The open end of a small spring-return air cylinder needs a cap that guides the rod and backs the spring. It fits a 10 mm tube with a 9.1 mm plain mouth, 1.4 mm deep, then an M9 x 0.5 thread to 4.5 mm. The 2.45 mm rod slides 17.6 mm through it. The spring, 7.2 mm outside and 5.8 mm inside, sits 2.4 mm in front of the tube's end face and pushes with up to 23 N. Each stroke moves 0.8 ml of air on this side, which carries no pressure. A swinging block ends its travel 5.8 mm above the rod axis; below that height it stays at least 3.9 mm from the tube's end face. The retracts that use it are built at 1,200 a year.

No air pressure reaches this side, so the cap needs no seal. It does need a way for the air to escape, or the piston would compress it.

I turn it from 6061-T6. Thread, spring pocket and rod guide are cut in one chucking, so the rod runs true to the tube. The 7.5 mm pocket goes right through the threaded part to a floor 1.2 mm thick, which puts the spring seat 2.4 mm in front of the tube. The floor's 2.5 mm hole guides the rod with 0.05 mm of clearance.

A 1 mm vent stands 2.4 mm off centre. It lies between the rod hole and the inside of the coils, so the spring cannot block it.

The head is 11 mm across and 3.6 mm long. That clears the swinging block by 0.3 mm. The thinnest wall, 0.4 mm at the thread relief, sees only about 2 MPa from the spring.

The model, in build123d:

```python
"""Front cap."""

from build123d import *

LEAD_IN = 0.3
EDGE_BREAK = 0.2
FRONT_THREAD = 9
FRONT_CAP_D = 11
CAP_L = 3.6
SPIGOT_L, SPIGOT_RELIEF_D = 3.7, 8.3
POCKET_D, GUIDE_D, GUIDE_L = 7.5, 2.5, 1.2  # spring pocket and rod guide
VENT_D, VENT_OFFSET = 1, 2.4
GLAND_W = 1.3


def rims(part, diameter, *heights):
    """The round edges of that diameter at those heights."""
    circles = part.edges().filter_by(GeomType.CIRCLE)
    return [e for e in circles if abs(2 * e.radius - diameter) < 1e-6 and any(abs(e.arc_center.Z - z) < 1e-6 for z in heights)]


def half_section(points):
    """A closed outline of (radius, height) points, to be revolved about Z."""
    with BuildSketch(Plane.XZ) as section:
        with BuildLine():
            Polyline(*points, close=True)
        make_face()
    return section.sketch


def spigot(thread_d, neck_d, way, start=0):
    """A cap's neck and threaded spigot from z = start, (radius, height)."""
    crest = thread_d / 2
    points = [(neck_d / 2, 0), (neck_d / 2, GLAND_W), (crest - LEAD_IN, GLAND_W), (crest, GLAND_W + LEAD_IN), (crest, SPIGOT_L - LEAD_IN), (crest - LEAD_IN, SPIGOT_L)]
    return [(r, start + way * z) for r, z in points]


with BuildPart() as cap:
    revolve(half_section([(0, CAP_L), (FRONT_CAP_D / 2, CAP_L), (FRONT_CAP_D / 2, 0), *spigot(FRONT_THREAD, SPIGOT_RELIEF_D, -1), (0, -SPIGOT_L)]), Axis.Z)
    chamfer(rims(cap, FRONT_CAP_D, 0, CAP_L), EDGE_BREAK)
    with Locations(Plane.YX.offset(SPIGOT_L)):
        CounterBoreHole(GUIDE_D / 2, POCKET_D / 2, SPIGOT_L + CAP_L - GUIDE_L)
    chamfer(rims(cap, GUIDE_D, CAP_L - GUIDE_L), LEAD_IN)
    chamfer(rims(cap, POCKET_D, -SPIGOT_L), EDGE_BREAK)
    with Locations((0, -VENT_OFFSET, CAP_L)):  # vents the spring side
        Hole(VENT_D / 2, GUIDE_L)

result = cap.part
```
